A vertical thruster has to stand 45 mm off the face of a plastic beam, held by four M6 x 90 screws. Design the piece that goes on each screw between them.

Along the screw, from zero at the thruster's steel plate: the beam's near face is at 45 mm and its far face at 70 mm, where an aluminium plate takes the thread. The hole through the beam is 10.2 mm. Screws are tightened to 6 N m, about 5 kN, and the joint must not loosen as the plastic creeps. Thrust of 130 N acts 159 mm from the beam's face, and the rows of screws are 38 mm apart, so a screw sees about 270 N either way.

A lifting plate lies on the same beam face, with its edge 12 mm from the screw's axis. Everything is under sea water. At four to a vehicle, that makes 160 a year.

The preload must run from metal to metal, or the creeping beam will let go of it. So the spacer doesn't stop at the beam: a 10 mm spigot carries on through the plastic and stands on the aluminium plate, 69.9 mm from the other end. Its wall is the weakest section, 44 mm², and 5 kN makes 113 MPa there, which 316 carries.

The beam itself is held by a 22 mm collar, 2 mm thick, at 45 mm. With 270 N on it the plastic sees 0.9 MPa; the bare 14 mm body would press with 3.7 MPa. The collar stays 1 mm clear of the lifting plate.

All of it turns from one bar with a 6.6 mm bore. The spigot is cut last, to its length from the collar, since that length decides how firmly the beam is gripped. At just the beam's thickness it wouldn't grip, and a thin beam or the first creep would leave the thruster loose. So the spigot is 0.1 mm shorter than the beam measures, 24.9 mm for a true 25 mm. At a modulus of 1300 MPa for polypropylene, that squeezes the plastic under the collar with 5 MPa, or about 1.6 kN, so the screw's 5 kN still brings the spigot down on the aluminium plate.

The part in CadQuery (millimetres):

```python
"""Lift spacer."""

import cadquery as cq

CLEAR = {3: 3.4, 4: 4.5, 5: 5.5, 6: 6.6, 8: 9}  # ISO 273 medium
PLAY = 0.1
LIMITER_HOLE = {6: 10.2, 8: 14}  # a stainless sleeve through plastic takes the bolt's preload: 6 N m on M6, 15 N m on M8
LIMITER = {d: hole - 2 * PLAY for d, hole in LIMITER_HOLE.items()}
BEAM_T = 25
SQUEEZE = 0.1  # the spigot is this much shorter than the beam measures, so that the collar grips the plastic
SPACER_D, SPACER_COLLAR = 14, (22, 2)
LIFT_SPACER = 45  # holds the vertical thruster off the beam, nearer the vehicle's centre of mass

length = LIFT_SPACER
wall = BEAM_T

neck, end = length - SPACER_COLLAR[1], length + wall - SQUEEZE

body = cq.Workplane("XY").circle(SPACER_D / 2).extrude(neck).faces("<Z").edges().chamfer(0.3)
collar = (
    cq.Workplane("XY")
    .workplane(offset=neck)
    .circle(SPACER_COLLAR[0] / 2)
    .extrude(SPACER_COLLAR[1])
    .faces(">Z")
    .edges()
    .chamfer(0.3)
)
spigot = (
    cq.Workplane("XY")
    .workplane(offset=length)
    .circle(LIMITER[6] / 2)
    .extrude(end - length)
    .faces(">Z")
    .edges()
    .chamfer(0.2)
)

spacer = body.union(collar).union(spigot).faces(">Z").workplane(origin=(0, 0, end)).hole(CLEAR[6])

result = spacer
```
